Two pressed-on wheels drive a toy robot through this axle, 100,000 of which are needed a year. Measured across from the robot's middle, the wheels' hubs are 13.6 mm long and centred at ±52 mm, with bores that are 2.67 mm across over their middle 6 mm and flare at each mouth, from 2.79 mm at 0.4 mm deep to 3.37 mm; a nylon gear with a 2.95 mm bore must sit fast from −29.1 to −20.5 mm, and plain 3.16 mm bearings lie at −33.9 to −29.3 and 9 to 12 mm. The gear goes on from the negative end before the axle enters the bearings, and the housing leaves 4.7 mm across just past the gear's inner end. When a child leans on the robot, ribs of the body press down at ±41.8 mm with 30 N each; the stalled motor gives 0.14 N·m.

Bending sets the diameter. The ribs press 10.2 mm inside the middle of each tyre, so 30 N gives 306 N·mm, and a 3 mm axle sees about 115 MPa, or 133 MPa where the grooves of the gear's knurl leave 2.86 mm. Soft steel carries that, and 3 mm suits the bearings.

Gear and wheels each need a stop and a grip. A collar 4.2 mm across and 1.2 mm long stops the gear. The ends are reduced to 2.7 mm, and the step stops each wheel flush with the axle's end, 117.6 mm overall. The thinner ends also let their knurls pass freely through gear and bearings during assembly. A third knurl grips the gear.

On plain seats, only press fits of 0.03 mm in the wheels and 0.05 mm in the gear would carry the motor's torque, and they slacken as the plastic creeps. So straight knurls are rolled to 2.8 mm across from 49 to 55 mm on both ends, and to 3.1 mm across from −28 to −21 mm under the gear. Their crests bite 0.065 mm into the wheels' bores and 0.075 mm into the gear's. Even if one wheel takes all of the stalled motor's torque, its 30 crests press on the plastic with only about 10 MPa.

At 100,000 a year I cold-head it from wire: the collar is upset, the ends are reduced, and the knurls are rolled last. Turning would cut the whole length down from bar thick enough for the collar.

The model, in CadQuery:

```python
"""Rear axle."""

import cadquery as cq

WHEEL_D = 36
WHEEL_HUB_L = 13.6
AXLE_D = 3
AXLE_END_D = 2.7
AXLE_COLLAR = (4.2, 1.2)
REAR_WHEEL = (52, 48.5, WHEEL_D / 2)
PINION_W = 6
FINAL_W = 5
CASE_X = -29.3
CASE_DEPTH = 17.8
GEAR_KNURL = (3.1, -28, -21)  # across the crests, from, to
WHEEL_KNURL = (2.8, 49, 55)  # the same on both ends
KNURL_GROOVES, KNURL_DEPTH = 30, 0.12


def knurl_grooves(d, z0, z1):
    """The V-grooves of a straight knurl, d across its crests, from z0 to z1."""
    root, deep = d / 2 - KNURL_DEPTH, KNURL_DEPTH + 0.02
    groove = cq.Workplane("XY").polyline([(0, 0), (deep, -deep), (deep, deep)]).close().extrude(z1 - z0).val()
    return (
        cq.Workplane("XY", origin=(0, 0, z0))
        .polarArray(root, 0, 360, KNURL_GROOVES)
        .eachpoint(lambda loc: groove.moved(loc), useLocalCoordinates=True)
    )


def rear_axle_profile():
    """The gear is pressed up to the collar, and each wheel up to its step, flush with the end.
    The ends are thinner, so that their knurls pass through gear and bearings."""
    r, small, gear = AXLE_D / 2, AXLE_END_D / 2, CASE_X + GEAR_SEATS[0] + FINAL_W + 3
    step, end = REAR_WHEEL[0] - WHEEL_HUB_L / 2, REAR_WHEEL[0] + WHEEL_HUB_L / 2
    crests = lambda seat, d, z0, z1: [(seat, z0 + 0.1), (d / 2, z0 + 0.3), (d / 2, z1 - 0.3), (seat, z1 - 0.1)]  # a knurl's outside, with lead-ins
    tip = [(r, step + 0.25), (small, step + 0.45), *crests(small, *WHEEL_KNURL), (small, end - 0.3), (small - 0.3, end), (0, end)]
    collar = [(r, gear), (AXLE_COLLAR[0] / 2, gear), (AXLE_COLLAR[0] / 2, gear + AXLE_COLLAR[1] - 0.4), (r, gear + AXLE_COLLAR[1])]
    return [*((x, -z) for x, z in tip[::-1]), *crests(r, *GEAR_KNURL), *collar, *tip]


GEAR_SEATS = 0.8, 0.3, 0.3 + PINION_W, CASE_DEPTH + 1.5  # axle gear, second gear, first gear, motor's face
profile = rear_axle_profile()

result = cq.Workplane("XZ").polyline(profile).close().revolve(360, (0, 0, 0), (0, 1, 0))
for d, z0, z1 in (GEAR_KNURL, WHEEL_KNURL, (WHEEL_KNURL[0], -WHEEL_KNURL[2], -WHEEL_KNURL[1])):
    result = result.cut(knurl_grooves(d, z0, z1))
```
